Where a robot's harness leaves its turning base, a split rubber grommet grips it, and this part presses the grommet down. The grommet is 10 mm thick and must be squeezed to 9. It has a 33 mm hole for the harness, which swells to about 35, and ears with holes 46 mm either side of the centre. Two M5 threads in the deck below line up with these. The harness is 13 leads and air lines, the thickest 12 mm, whose ends may already be connected, so this part has to go on from the side, lead by lead. It must never touch the leads once fitted. The place is indoors and gets some workshop damp. We build 400 robots a year, with one in each.

This is a flat clamping plate, so I laser cut it from 4 mm S235 and zinc plate it against damp. It needs no tooling and no bend.

The outline is a ring with two ears, with 5.5 mm holes 92 mm apart for the M5 screws. The middle hole is 41 mm, which leaves 3 mm round a 35 mm harness, so only rubber touches the leads. On one side, a slot of 14 mm runs from the hole to the edge. The thickest lead, 12 mm, passes through it, so the plate can be fitted or changed without undoing a plug.

Opposite the slot the ring is still 14 mm wide, which joins the two halves. The ears are rounded about their holes, with about 6 mm of steel outside them.

The part in build123d (millimetres):

```python
"""Grommet retainer."""

import math
from collections import namedtuple
from build123d import *

CLEAR = {3: 3.4, 4: 4.5, 5: 5.5, 6: 6.6, 8: 9, 10: 11, 16: 17.5}
CENTRE = [(0, 0)]


def point(axis, level, u, v):
    return {"x": (level, u, v), "y": (u, level, v), "z": (u, v, level)}[axis]


def at_angle(radius, angle, centre=(0, 0)):
    return centre[0] + radius * math.cos(math.radians(angle)), centre[1] + radius * math.sin(math.radians(angle))


def ring(pcd, count, start=0, centre=(0, 0)):
    return [at_angle(pcd / 2, start + 360 * k / count, centre) for k in range(count)]


def both_u(half):
    return half + [(-c[0], *c[1:]) for c in reversed(half) if c[0]]


def bends(corners):
    """For each corner: the ways in and out, and the angle between them (left is positive)."""
    spots = [complex(*c[:2]) for c in corners]
    ways = [(b - a) / abs(b - a) for a, b in zip(spots, spots[1:] + spots[:1])]
    return [(p, a, b, math.atan2((b / a).imag, (b / a).real)) for p, a, b in zip(spots, ways[-1:] + ways, ways)]


def arcs(corners):
    """For each corner: its arc's start, middle, end and centre, and its angle."""
    out = []
    for (p, a, b, turn), corner in zip(bends(corners), corners):
        radius = corner[2] if len(corner) > 2 else 0
        reach = radius * math.tan(abs(turn) / 2)
        centre = p - a * reach + a * 1j * math.copysign(radius, turn)
        out.append((p - a * reach, centre + (p - centre) / abs(p - centre) * radius if radius else p, p + b * reach, centre, turn))
    return out


def face_of(corners, to_space):
    spot = lambda p: to_space(p.real, p.imag)
    edges, rounds = [], arcs(corners)
    for (start, middle, end, _, _), following in zip(rounds, rounds[1:] + rounds[:1]):
        if abs(end - start) > 1e-6:
            edges.append(Edge.make_three_point_arc(spot(start), spot(middle), spot(end)))
        if abs(following[0] - end) > 1e-6:
            edges.append(Edge.make_line(spot(end), spot(following[0])))
    return Face(Wire(edges))


def cross_section(axis, level, corners):
    return face_of(corners, lambda u, v: point(axis, level, u, v))


def slab(axis, corners, start, end, mode=Mode.ADD):
    return extrude(cross_section(axis, start, corners), abs(end - start), point(axis, math.copysign(1, end - start), 0, 0), mode=mode)


def rods(axis, d, start, end, at=CENTRE, mode=Mode.ADD):
    circles = [Face(Wire.make_circle(d / 2, Plane(point(axis, start, *p), z_dir=point(axis, 1, 0, 0)))) for p in at]
    return extrude(circles, abs(end - start), point(axis, math.copysign(1, end - start), 0, 0), mode=mode)


def holes(axis, d, start, end, at=CENTRE):
    return rods(axis, d, start, end, at, Mode.SUBTRACT)


Clamp = namedtuple("Clamp", "bore pitch height hole", defaults=[CLEAR[5]])
HARNESS_CLAMP = Clamp(33, 60, 26)
GROMMET_PITCH = 92
Sheet = namedtuple("Sheet", "outline t holes windows drilled reamed", defaults=([], [], []))


def split_flange(gap):
    """A flange with two ears, open on one side so that it goes on round the finished harness."""
    return both_u([(0, -42, 35), (62, 0, 8.5), (11, 35, 8), (gap / 2, 35, 0), (gap / 2, 12, 0)])


GROMMET_HOLES = ring(GROMMET_PITCH, 2)
GROMMET_RETAINER = Sheet(split_flange(14), 4, [(CLEAR[5], GROMMET_HOLES), (HARNESS_CLAMP.bore + 8, CENTRE)])
sheet = GROMMET_RETAINER

with BuildPart() as plate:
    slab("z", sheet.outline, 0, sheet.t)
    for corners in sheet.windows:
        slab("z", corners, 0, sheet.t, Mode.SUBTRACT)
    for d, at, *_ in sheet.holes + sheet.drilled + sheet.reamed:
        holes("z", d, 0, sheet.t, at)

result = plate.part
```
